- Stops the body of a shaft-mounted encoder from turning, yet gives way to run-out and to about 0.15 mm of endwise heat growth.
- Datum: the encoder's front face, on the shaft's axis; plus is forward.
- Encoder: 48 mm across, with a locating collar 17.7 in diameter and 1.5 high, and M3 threads 15 above and below the axis.
- Motor housing: two M3 threads 36 to the left and right of the axis, in faces at +5 that look rearward.
- The fitter reaches those two screws from behind, past the encoder, and must be able to turn the encoder 10° each way before tightening them.
- Load: the encoder's own drag and inertia only.
- Near 100 °C, 5,000 a year.

Stiff in twist and soft endwise: a thin, wide strip has both qualities. It is 301 spring steel, 0.3 thick and 24 wide, blanked in a compound die and then bent on a multi-slide.

The middle is a 40 mm disc with an 18 mm bore over the encoder's collar, so the collar centres it and the two screws only clamp. Each wing steps forward by 4.7, which with the strip's own 0.3 brings its front to the housing's faces at +5. The step stands 26 from the axis, just outside the encoder's 24 mm radius, and the feet run on to 41. A driver can therefore pass straight to both screws.

The bends have a 1.5 mm inside radius, five times the thickness, which hard spring strip takes without cracking.

In the feet, curved slots 3.4 wide follow a 36 mm radius for 10° each way. They leave about 4 mm of strip beyond each end.

CAD program (build123d, mm):

```python
"""Torque arm."""

from build123d import *

ARM_T, ARM_H, ARM_R, ARM_W, ARM_D, ARM_BORE, ARM_KNEE, ARM_TIP = 0.3, 5, 1.5, 24, 40, 18, 26, 41
ARM_SLOT_R, ARM_SLOT_ARC, ENCODER_PCD = 36, 20, 30
CLEARANCE = {3: 3.4, 4: 4.5, 5: 5.5}
ENCODER_HOLES = [(0, ENCODER_PCD / 2), (0, -ENCODER_PCD / 2)]


def innermost(sketch):
    return sketch.vertices().group_by(lambda v: round(Vector(v).length))[0]


def arm_outline(stretch=0):
    """The torque arm seen along the axis; stretch lengthens each wing to give the flat blank."""
    with BuildSketch() as s:
        Circle(ARM_D / 2)
        RectangleRounded(2 * (ARM_TIP + stretch), ARM_W, 3)
        fillet(innermost(s), 2)
        Circle(ARM_BORE / 2, mode=Mode.SUBTRACT)
        with Locations(*ENCODER_HOLES):
            Circle(CLEARANCE[3] / 2, mode=Mode.SUBTRACT)
        with PolarLocations(stretch, 2):
            SlotArc(Edge.make_circle(ARM_SLOT_R, start_angle=-ARM_SLOT_ARC / 2, end_angle=ARM_SLOT_ARC / 2), CLEARANCE[3], mode=Mode.SUBTRACT)
    return s.sketch


low, high = ARM_T / 2, ARM_H - ARM_T / 2
with BuildPart() as p:
    with BuildSketch(Plane.XZ):
        with BuildLine():
            FilletPolyline((-ARM_TIP, high), (-ARM_KNEE, high), (-ARM_KNEE, low), (ARM_KNEE, low), (ARM_KNEE, high), (ARM_TIP, high),
                           radius=ARM_R + ARM_T / 2)
        trace(line_width=ARM_T)
    extrude(amount=ARM_D, both=True)
    extrude(arm_outline(), ARM_H, mode=Mode.INTERSECT)

result = p.part
```
